- Holds eight thin wires under a button panel, so that a tug on them does not reach their solder joints.
- Datum: the first solder pad, on the panel's underside. The eight pads lie in a row at 2.54 mm pitch.
- The wires are 0.6 mm thick over the insulation. They run square to the row, side by side at the same pitch, to the panel's edge 7.9 mm away.
- The panel stands on its components' legs, with 1.9 mm between its underside and the table.
- Nothing may pass through the panel here, as its upper side is on view.
- Hand tugs of a few newtons, dry room.
- One per panel, so 5 a year.

There is 1.9 mm below the panel and no way through it, so the clip has to be flat and glued on. It is a bar 28 mm long, 4 mm wide and 1.5 mm high. That leaves 0.4 mm to the table and fits between the pads and the panel's edge.

Eight grooves at 2.54 mm pitch take the wires straight from their pads. Each is 0.8 mm wide, so a wire drops in easily, but only 0.5 mm deep. Against the panel the 0.6 mm wire is squeezed by 0.1 mm, and this grip takes the tug.

Glue needs land. Between the grooves 1.7 mm is left, and beyond the outer ones 4.7 mm at each end, which is why the bar is longer than the row of wires.

Grooves this fine suit resin printing, with the grooved face up so that no supports stand in them. The upright corners are rounded by 0.6 mm.

CAD program (build123d, mm):

```python
"""Harness clip.

The origin is the middle of the grooved face, which is glued to the panel's underside. x runs along the row of pads,
y to the panel's edge and z down to the table; the first pad lies at x = -8.89, y = -5.4.
"""

from build123d import *

CLEAR = 1.8
LEAD_IN = 0.3
LOOSE = 0.2  # of a printed or moulded fit
WIRE_D = 0.6
WIRE_GROOVE = 0.5  # so deep that it squeezes the insulation
CHIP_PITCH = 2.54
LABEL_X = 59.6
HARNESS_PADS = [(LABEL_X, 21 + CHIP_PITCH * k) for k in range(8)]
CLIP_SIZE = (4, 28, 1.5)
CLIP_Y = (HARNESS_PADS[0][1] + HARNESS_PADS[-1][1]) / 2
UP = (Align.CENTER, Align.CENTER, Align.MIN)


def wire_clamp(size, grooves, screwed=True, wire=WIRE_D, deep=WIRE_GROOVE):
    with BuildPart() as clamp:
        Box(*size, align=UP)
        fillet(clamp.edges().filter_by(Axis.Z), 2 * LEAD_IN)
        if screwed:
            Hole(CLEAR / 2)
        with Locations(*[(x, 0, 0) for x in grooves]):
            Box(wire + LOOSE, size[1], deep, align=UP, mode=Mode.SUBTRACT)
    return clamp.part


width, length, height = CLIP_SIZE

result = wire_clamp((length, width, height), [y - CLIP_Y for _, y in HARNESS_PADS], screwed=False)
```
